A gas analyser's mass filter has four 6.35 mm rods round its axis, held by a ceramic ring. Opposite rods must be joined electrically; this part joins one pair to its supply lead.

- Rod centres are 5.96 mm off axis, at 0, 90, 180 and 270°. Join 0 and 180°.
- The ring is 6 mm thick. At each rod it has a flat 10.9 mm off axis and 6.5 mm wide, with an M2 screw at mid-thickness that runs through the ring into the steel rod and carries its current. Screw heads are 4 mm across.
- The supply lead is 1.6 mm thick, parallel to the axis, 11.5 mm off it at 30°.
- The other pair's supply lead stands on the same circle at 60°, and further leads at 120, 150, 240, 300 and 330°.
- Turned over and rotated by 90°, the same part must join the other pair from the ring's opposite face.
- The pairs carry up to 394 V of opposite sign. Keep 1 mm between them, and from other leads.
- Current 0.3 A, vacuum, 200 °C bake.
- 2,000 a year.

A direct link between opposite rods would cross the ion beam, so the strap goes round the rod in between. It is half an octagon, laser-cut from 0.3 mm 304L sheet, with a tab bent up at each end.

The path lies between the rod and the leads. With a strip 0.8 mm wide, about 1.1 mm remains to the rod and 1.05 mm to the leads, so a 1 mm strip would break the 1 mm limit.

The tabs are 5 mm wide and lie on the ring's flats, where the rod screws clamp them through 2.2 mm holes. They end 2.5 mm past the screw's centre. The flat part stands 0.5 mm off the ring, which leaves 1.0 mm to the tab of the reversed strap, at opposite voltage.

At 30° a short fork half encloses the supply lead, and one laser spot joins them. Reversed and turned by 90°, the fork meets the lead at 60°, so one part serves both pairs.

CAD program (build123d, mm):

```python
"""Rod strap. z is the filter's axis; the flat part's outer face lies on z = 0, the middle of the ring at z = 3.8."""

from math import cos, radians
from build123d import *

PIN_D = 1.6
PIN_R = 11.5
PINS = {"RFA": 30, "RFB": 60, "TP": 120, "FOCUS": 150, "HV": 210, "FIL-": 240, "FIL+": 300, "ANODE": 330}
STACK_HOLE = 2.2
FORK_W = 3.3
FOIL_T = 0.3
RING_D = 26.8
RING_T = 6
RING_NOTCH_R = 10.9
STRAP_W, STRAP_R, STRAP_TAB_W, STRAP_OFF = 0.8, 11.2, 5, 0.5
STRAP_REACH = RING_T / 2 + STRAP_OFF + FOIL_T
CUT = Mode.SUBTRACT
STANDING = (Align.CENTER, Align.CENTER, Align.MIN)


def around(r, angles, z=0):
    """Places on a circle, pointing along its axis."""
    return [Rot(0, 0, a) * Pos(r, 0, z) for a in angles]


def radial(r, angles, z=0):
    """Places on a circle, pointing outward."""
    return [place * Rot(0, 90, 0) for place in around(r, angles, z)]


def shaft(d, z0, z1, mode=Mode.ADD):
    with Locations((0, 0, min(z0, z1))):
        Cylinder(d / 2, abs(z1 - z0), align=STANDING, mode=mode)


def bore(d, z0, z1):
    shaft(d, z0, z1, CUT)


def channel(width, height, t):
    """Section of a sheet bent to a U, with an inside radius of one thickness; its back lies on y = 0."""
    with BuildSketch() as section:
        Rectangle(width, height, align=(Align.CENTER, Align.MIN))
        with Locations((0, t)):
            Rectangle(width - 2 * t, height, align=(Align.CENTER, Align.MIN), mode=CUT)
        fillet(section.vertices().group_by(Axis.Y)[1], t)
        fillet(section.vertices().group_by(Axis.Y)[0], 2 * t)
    return section.sketch


def fork(net, length):
    """A tongue that reaches out to a lead and half encloses it."""
    with BuildSketch() as tongue, Locations(around(PIN_R, [PINS[net]])):
        Rectangle(length, FORK_W, align=(Align.MAX, Align.CENTER))
        Circle(PIN_D / 2, mode=CUT)
    return tongue.sketch


def strap_bow():
    """The flat part of a strap: half an octagon that passes between a rod and the leads."""
    side, half = RING_NOTCH_R - FOIL_T, STRAP_TAB_W / 2
    slant = side + half
    inner = slant - STRAP_W / cos(radians(45))
    with BuildSketch() as bow:
        Polygon((side - STRAP_W, -half), (side, -half), (side, half), (slant - STRAP_R, STRAP_R), (0, STRAP_R), (0, STRAP_R - STRAP_W),
                (inner - STRAP_R + STRAP_W, STRAP_R - STRAP_W), (side - STRAP_W, inner - side + STRAP_W), align=None)
        mirror(about=Plane.YZ)
        add(fork("RFA", 2.5))
    return bow.sketch


with BuildPart() as strap:
    with BuildSketch(Plane.XZ):
        add(channel(2 * (RING_NOTCH_R + FOIL_T), STRAP_REACH + STRAP_TAB_W / 2, FOIL_T))
        Rectangle(2 * (RING_NOTCH_R - FOIL_T), RING_T, mode=CUT)
    extrude(amount=STRAP_TAB_W / 2, both=True)
    extrude(strap_bow(), FOIL_T, dir=(0, 0, 1))
    with Locations(radial(0, [0], STRAP_REACH)):
        bore(STACK_HOLE, -RING_D, RING_D)

result = strap.part
```
